- Holds a 3 mm acrylic pane against the side cover of a bench machine and gives the window a clean border.
- Datum: bench level for heights; the window's upright middle line for widths.
- Recess in the cover: 644 mm wide at its open lower end, height 46, and 578 mm at its top, height 816. Top corners have a 49 mm radius. Above the pane at least 10 mm of depth is left.
- Pane: from height 96 to 811, 630 mm wide below and 568 mm above.
- Opening in the cover: from height 131 to 784, 573 mm wide below, 516 mm above. Its corner radii are 7 mm below and 17 mm above. Its trimmed edge should not show, and the recess below the window should look closed.
- Four M4 screws at ±200 mm, heights 120.25 and 797, go through frame, pane and cover into aluminium.
- Load: the clamp of these screws, and hands that wipe it with 70% ethanol.
- 10 to 30 °C; 600 a year, two for each machine.

The screws must not bear on acrylic, where their heads would start cracks. A metal frame takes the heads and spreads their clamp. Flat 5052 aluminium sheet of 1.9 mm is enough for that, and laser cutting suits 600 a year. Powder coat gives the colour and stands the ethanol.

The outline stays 4 mm inside the recess on the sides and top. It tapers from 636 to 570 mm, with 45 mm radii at the upper corners.

The border is 30 mm wide at the sides and top, which puts the upper screws in its middle. Its opening is 2 mm smaller than the cover's all round, so the trimmed plastic edge is hidden. The two lower corners are rounded to 5 mm for this: if they were sharp, the cover's 7 mm radius would show about 0.2 mm of plastic in each.

Below the window the band is 83 mm high, from height 50 to 133. It takes the lower screws and closes the recess to within 4 mm of the cover's lower edge.

The holes are 4.5 mm, a normal clearance: the frame grows with the aluminium behind it, so it needs no extra play.

The model, in OpenSCAD:

```openscad
// Window frame.

$fn = 96;

CLEARANCE = 4.5;  // M4
PLATE = 12.7;
SHEET = 1.9;
BASE_Z = 25;
BASE_H = 88.9;
DECK_LOW = BASE_Z + BASE_H;
DECK_Z = DECK_LOW + PLATE;
DECK_X = 816;
TIE_Z = 797;
SKIN = 4;
SKIRT_Z = 46;
WINDOW_LOW = 318;
WINDOW_HIGH = 285;
WINDOW_TOP = 812;
WINDOW_R = 45;
WINDOW_RIM = 30;
WINDOW_SILL = 133;
SILL_R = 5;  // 2 less than the cover's, to hide its edge
SIDE_PANE = 3;
WINDOW_X = DECK_X + SKIN;

// Tapered outline with its two top corners rounded, and the lower ones if low_r is given.
module window_outline(grow = 0, low = SKIRT_Z + 4, low_r = 0) {
    function half(z) = WINDOW_LOW + grow
        + (WINDOW_HIGH - WINDOW_LOW) * (z - SKIRT_Z) / (WINDOW_TOP - SKIRT_Z);
    top = WINDOW_TOP + grow;
    r = WINDOW_R + grow;
    lean = atan((WINDOW_LOW - WINDOW_HIGH) / (WINDOW_TOP - SKIRT_Z));
    cy = top - r;
    cx = half(cy) - r / cos(lean);
    low_x = half(low + low_r) - low_r / cos(lean);
    steps = $fn / 4;
    right = [
        for (i = [0:(low_r > 0 ? steps : 0)])
            let (a = -90 + (90 + lean) * i / steps)
                [low_x + low_r * cos(a), low + low_r + low_r * sin(a)],
        for (i = [0:steps])
            let (a = lean + (90 - lean) * i / steps)
                [cx + r * cos(a), cy + r * sin(a)]
    ];
    left = [for (i = [len(right) - 1:-1:0]) [-right[i][0], right[i][1]]];
    polygon(concat(right, left));
}

module window_screws() {
    for (y = [-200, 200], z = [DECK_Z - PLATE / 2, TIE_Z])
        translate([y, z])
            circle(d = CLEARANCE);
}

translate([WINDOW_X + SIDE_PANE, 0, 0])
    rotate([90, 0, 90])
        linear_extrude(height = SHEET)
            difference() {
                window_outline();
                window_outline(-WINDOW_RIM, WINDOW_SILL, SILL_R);
                window_screws();
            }
```
